We need the barrel of a short air cylinder, clamped endwise between two covers whose faces stand 20 mm apart.

Each cover has a pocket 41.4 mm across and 2.5 mm deep, flared to 41.8 mm at the mouth. An O-ring of 39.5 x 1 mm seals inside it. The pocket floors must stay free, as the piston stops there.

A piston with a rubber seal for a 38.1 mm bore slides 12.7 mm at up to 500 mm/s. It is fitted from one end, with the seal standing at 38.9 mm.

Magnetic switches slide along both long sides, in slots that continue those of the covers: floor 22.4 mm from the axis, 5.9 mm wide, 1.6 mm deep, mouth 4 mm, outer face at 25.2 mm. Screws pass outside, no nearer than 25 mm to the axis.

The clamp force reaches 20.7 kN and the proof pressure 2.07 MPa. Make 5,000 a year.

Two undercut slots along a round barrel call for an extrusion. 6063-T6 extrudes well, takes a hard anodised bore and doesn't disturb the switches.

The clamp force sets the outside. At 44.3 mm the shoulder outside the pocket's mouth has 169 mm² even without the slots' walls, so 20.7 kN gives 122 MPa, below the yield of about 170 MPa.

Each end is turned to a 41.32 mm pilot, 1 mm long, then a 39.8 mm neck that leaves the O-ring 0.8 mm, a squeeze of one fifth. The ends stop 0.2 mm short of the pocket floors, so the shoulders always bear. Under the middle of the O-ring the wall is about 0.73 mm; proof pressure puts 2.07 × 19.2 / 0.73 = 54 MPa there.

The bore is honed, hard anodised and polished for the seal. A taper at each end opens it to 38.9 mm, so the seal enters without being cut.

The part in FreeCAD (millimetres):

```python
"""Tube. Symmetric about z = 0; the rails end at the shoulders that bear on the covers."""

import math

import FreeCAD as App
import Part
from FreeCAD import Vector

BORE = 38.1
EDGE = 0.2  # broken edges
COVER_H = 50.4  # over the two rails, which hold the switch slots
TUBE_D = 44.3  # the round outside, between the rails
RAIL_W = 8.4
RAIL_FLOOR = 22.4  # from the axis
CHANNEL_W = 5.9
MOUTH_W = 4
LIP_T = 1.2
RAIL_R = 0.4
CHANNEL_R = 0.3
TUBE_SHOWN = 20  # between the covers
SEAT_D = 41.4  # the covers' pockets; leaves the tube a shoulder that bears the clamp force
SEAT_DEPTH = 2.5
PILOT_D = SEAT_D - 0.08
PILOT_L = 1
NECK_D = 39.8  # squeezes the gasket by a fifth
SPIGOT_L = SEAT_DEPTH - 0.2  # the shoulder bears, not the end
BORE_LEAD = 0.8  # length of the piston seal's lead-in
BORE_MOUTH = 0.4  # its depth: the mouth is as wide as the fitted seal
TUBE_L = TUBE_SHOWN + 2 * SPIGOT_L


def section(points):
    """A half section from (radius, height) corners, to be revolved about z."""
    corners = [Vector(r, 0, z) for r, z in points]
    return Part.Face(Part.makePolygon(corners + corners[:1]))


def with_rails(radius):
    """An extruded section: the round core with a lipped switch rail on each long side."""
    lip_span = MOUTH_W + LIP_T
    side, wall, lip = RAIL_W / 2, CHANNEL_W / 2, lip_span / 2
    top = COVER_H / 2
    under = top - LIP_T
    bulge = 1 - math.sqrt(0.5)  # from a square corner to the middle of its fillet, per unit radius
    rail_b, channel_b = RAIL_R * bulge, CHANNEL_R * bulge

    # Fillet between the core and the side of the rail
    foot_x = side + RAIL_R
    foot_y = math.sqrt((radius + RAIL_R) ** 2 - foot_x ** 2)
    foot = Vector(foot_x, foot_y, 0)
    inward = foot * (-1 / foot.Length)
    join = foot + inward * RAIL_R
    middle = foot + (inward + Vector(-1, 0, 0)).normalize() * RAIL_R

    # Half a rail, from the core to the channel floor: two points make a line, three an arc
    half = [
        [(join.x, join.y), (middle.x, middle.y), (side, foot_y)],
        [(side, foot_y), (side, top - RAIL_R)],
        [(side, top - RAIL_R), (side - rail_b, top - rail_b), (side - RAIL_R, top)],
        [(side - RAIL_R, top), (lip, top)],
        [(lip, top), (MOUTH_W / 2, top - LIP_T / 2), (lip, under)],
        [(lip, under), (wall - CHANNEL_R, under)],
        [(wall - CHANNEL_R, under), (wall - channel_b, under - channel_b), (wall, under - CHANNEL_R)],
        [(wall, under - CHANNEL_R), (wall, RAIL_FLOOR + CHANNEL_R)],
        [(wall, RAIL_FLOOR + CHANNEL_R), (wall - channel_b, RAIL_FLOOR + channel_b), (wall - CHANNEL_R, RAIL_FLOOR)],
    ]
    edges = []
    for sign in (1, -1):
        for points in half:
            ends = [Vector(sign * x, y, 0) for x, y in points]
            curve = Part.Arc(*ends) if len(ends) == 3 else Part.LineSegment(*ends)
            edges.append(curve.toShape())
    floor = wall - CHANNEL_R
    edges.append(Part.LineSegment(Vector(-floor, RAIL_FLOOR, 0), Vector(floor, RAIL_FLOOR, 0)).toShape())
    edges.append(Part.Arc(join, Vector(radius, 0, 0), Vector(join.x, -join.y, 0)).toShape())

    edges += [e.rotated(Vector(0, 0, 0), Vector(0, 0, 1), 180) for e in edges]
    return Part.Face(Part.Wire(Part.sortEdges(edges)[0]))


def tube_profile():
    """The outside of the tube's extrusion."""
    return with_rails(TUBE_D / 2)


shoulder, end = TUBE_SHOWN / 2, TUBE_L / 2
pilot, neck, step = PILOT_D / 2, NECK_D / 2, shoulder + PILOT_L

# Pilot, gasket neck and the piston's lead-in
spigot = section([(BORE / 2, shoulder), (pilot, shoulder), (pilot, step - EDGE / 2), (pilot - EDGE / 2, step),
                  (neck, step), (neck, end - EDGE), (neck - EDGE, end), (BORE / 2 + BORE_MOUTH, end),
                  (BORE / 2, end - BORE_LEAD)]).revolve(Vector(0, 0, 0), Vector(0, 0, 1), 360)

tube = tube_profile().translated(Vector(0, 0, -shoulder)).extrude(Vector(0, 0, TUBE_SHOWN))
tube = tube.cut(Part.makeCylinder(BORE / 2, TUBE_L, Vector(0, 0, -end)))
tube = tube.fuse([spigot, spigot.mirror(Vector(0, 0, 0), Vector(0, 0, 1))]).removeSplitter()

result = tube
Part.show(result)
```
